This part holds one landing leg of a 25 kg drone against its side wall, a 3 mm laminate web. Staff must be able to change the leg from above with one key.

Datum: the web's outer face in the leg's plane, level with the lower fixing row. x points outward, y along the aircraft, z up.
- M3 threads wait behind the web at y ±35, z 0 and 16. A deck's edge backs the web at z 24 to 27, except at a slot near the middle.
- The leg is an 18 mm tube leaning 21° inward as it rises. The centre of its top end is at x 12, z 53.2, with an M4 thread on its axis.
- The foot meets the ground at x 146, z -310, and takes 250 N upward.
- The hull's inside stands 6.5 mm off the web at z -5 and leans outward 24°. Its opening for this part is 26 mm wide and reaches x 36.

It works outdoors in rain. We need 160 a year.

The foot's 250 N acts 146 mm outside the web, so the fixings must hold 36.5 N m. I mill the block from 6061-T6, which takes the load in thin sections; 160 a year does not justify a die.

A 5 mm flange, 82 mm long and 68 mm high, reaches all four screws and fits inside the hull. If it heels at the deck's edge, each lower M3 pulls about 630 N, well within a steel screw. A 6.5 mm radius joins flange and nose.

The nose is 24 mm wide, which leaves 3 mm of metal beside the 18.1 mm socket. The leg is fully ringed over its top 31 mm, and the block's lower part stops short so that the tube can lean out. The socket ends in a 5 mm floor with a 4.5 mm hole and an 8 mm screw seat above, so one M4 draws the leg home. Socket and seat share an axis, so both are cut with the block tilted in soft jaws.

The model, in build123d:

```python
"""Leg block. One screw, reached from above, draws the leg into its socket. The flange takes the leg's moment past the thin web, to the threads behind it and the deck's edge.
The origin lies 2 mm above the brief's datum, so the lower screws are at z -2 here."""

from math import cos, radians, sin
from build123d import *

PLATE = 3
WEB_X = 63
BULKHEAD_Y = (120, 267)
BULKHEAD_SCREW_Z = (310, 326)
FOOT_X, LEG_Y, LEG_LEAN, KNEE_Z, LEG_D = 212, 155, 21, 14, 18
FOOT_NECK = 19
LEG_LENGTH = 355
LEG_BLOCK_Z, LEG_BLOCK_STEP, LEG_BLOCK_W, LEG_BLOCK_NOSE = (312, 373), 22, 24, 89
LEG_FLANGE_T, LEG_FLANGE_DROP, LEG_FLANGE_R, LEG_BOLT = 5, 7, 6.5, LEG_Y - BULKHEAD_Y[0]
LEG_SOCKET = LEG_D + 0.1
LEG_SOCKET_FLOOR = 5
LEG_SCREW_SEAT_D = 8
CLEAR = {2: 2.4, 2.5: 2.9, 3: 3.4, 4: 4.5, 5: 5.5}
X = Vector(1, 0, 0)
Z = Vector(0, 0, 1)
CUT = Mode.SUBTRACT
SIDES = (-1, 1)


def sind(angle):
    return sin(radians(angle))


def cosd(angle):
    return cos(radians(angle))


def at(point, way=Z):
    return Plane(origin=point, z_dir=way).location


def rod(point, way, d, length, mode=Mode.ADD):
    with Locations(at(point, way)):
        Cylinder(d / 2, length, align=(Align.CENTER, Align.CENTER, Align.MIN), mode=mode)


def drill(point, way, d, depth):
    rod(point, way, d, depth, CUT)


def outline(points, plane=Plane.XY):
    """A closed sketch through points; a third number rounds that corner."""
    with BuildSketch(plane) as sketch:
        Polygon(*[p[:2] for p in points], align=None)
        for u, v, r in (p for p in points if len(p) > 2 and p[2]):
            fillet(sketch.vertices().sort_by_distance((u, v, 0))[0], r)
    return sketch.sketch


def rectangle(u0, u1, v0, v1, r=0):
    return [(u0, v0, r), (u1, v0, r), (u1, v1, r), (u0, v1, r)]


def prism(points, start, end, plane=Plane.XY, mode=Mode.ADD):
    extrude(outline(points, plane.offset(start)), end - start, dir=plane.z_dir, mode=mode)


LEG_WAY = Vector(-sind(LEG_LEAN), 0, cosd(LEG_LEAN))
LEG_START = Vector(FOOT_X, 0, KNEE_Z) + LEG_WAY * FOOT_NECK
LEG_BLOCK_AT = Vector(WEB_X + PLATE, 0, LEG_BLOCK_Z[0])
LEG_SCREW_SEAT = LEG_START + LEG_WAY * (LEG_LENGTH + LEG_SOCKET_FLOOR)

nose, half, height = LEG_BLOCK_NOSE - LEG_BLOCK_AT.X, LEG_BLOCK_W / 2, LEG_BLOCK_Z[1] - LEG_BLOCK_Z[0]
t, wing = LEG_FLANGE_T, LEG_BOLT + 6
with BuildPart() as part:
    prism([(0, -wing), (t, -wing), (t, -half, LEG_FLANGE_R), (nose, -half), (nose, half), (t, half, LEG_FLANGE_R), (t, wing), (0, wing)], 0, height)
    prism(rectangle(0, t, -wing, wing), -LEG_FLANGE_DROP, 0)
    rod((nose, 0, LEG_BLOCK_STEP), Z, LEG_BLOCK_W, height - LEG_BLOCK_STEP)
    drill(LEG_START - LEG_BLOCK_AT, LEG_WAY, LEG_SOCKET, LEG_LENGTH)
    drill(LEG_SCREW_SEAT - LEG_BLOCK_AT, -LEG_WAY, CLEAR[4], LEG_SOCKET_FLOOR)
    drill(LEG_SCREW_SEAT - LEG_BLOCK_AT, LEG_WAY, LEG_SCREW_SEAT_D, 10)
    for y, z in ((end * LEG_BOLT, z) for end in SIDES for z in BULKHEAD_SCREW_Z):
        drill((0, y, z - LEG_BLOCK_AT.Z), X, CLEAR[3], t)

result = part.part
```
